Operators plug a charger into the sloping front of a greenhouse robot, often without looking. A facing round the socket marks the place and takes the knocks of the plug in place of the paint.

- Datum: the cover's centreline, and the roof corner from which its slope runs down.
- Charge socket: 19 mm body, 23 mm bezel, centred 141 mm left of the centreline and 38 mm down the slope. The bezel clamps the facing to the cover.
- Free area: from the handle's edge, 45 mm left of the centreline, to the cover's screw heads at 178 mm; from just under 10 mm, where the roof's seal ends, to 158 mm down the slope.
- The cover is flat and painted there.
- Damp air, spray, daily plugging.
- 10 a year.

Polycarbonate stands knocks that would chip paint, and it doesn't conduct beside a live socket. A 1 mm sheet is enough, since the cover backs it everywhere, and it adds little to what the socket must clamp.

A router cuts outline and hole in one go, so ten a year need no tool of their own. A laser would scorch the edges of polycarbonate. The hole is 19.2 mm, 0.1 mm clear round the socket, and the 23 mm bezel hides its edge.

The panel runs from 119 to 166 mm left of the centreline and from 10 to 151 mm down the slope. That keeps it 12 mm off the screw heads and 7 mm short of the bend, so it lies flat for bonding. Its two outer corners are cut off at a slant, and all corners have a 2 mm radius, which leaves no sharp point to lift.

The part in CadQuery (millimetres):

```python
"""Charge panel. Seen from in front of the robot, x runs to the right from the centreline, so the panel lies at -x; y runs down the slope, and z into the cover, with the outer face at z = 0."""

import cadquery as cq

PANEL = [(119, 10), (137, 10), (166, 30), (166, 132), (136, 151), (119, 151)]  # across the cover, and down its slope
PANEL_T = 1
BUTTON_AT = (141, 38)
BUTTON_D = 19

result = (
    cq.Workplane("XY")
    .polyline([(-x, y) for x, y in PANEL])
    .close()
    .extrude(PANEL_T)
    .edges("|Z")
    .fillet(2)
    .faces(">Z")
    .workplane(origin=(0, 0, 0))
    .pushPoints([(-BUTTON_AT[0], BUTTON_AT[1])])
    .hole(BUTTON_D + 0.2)
)
```
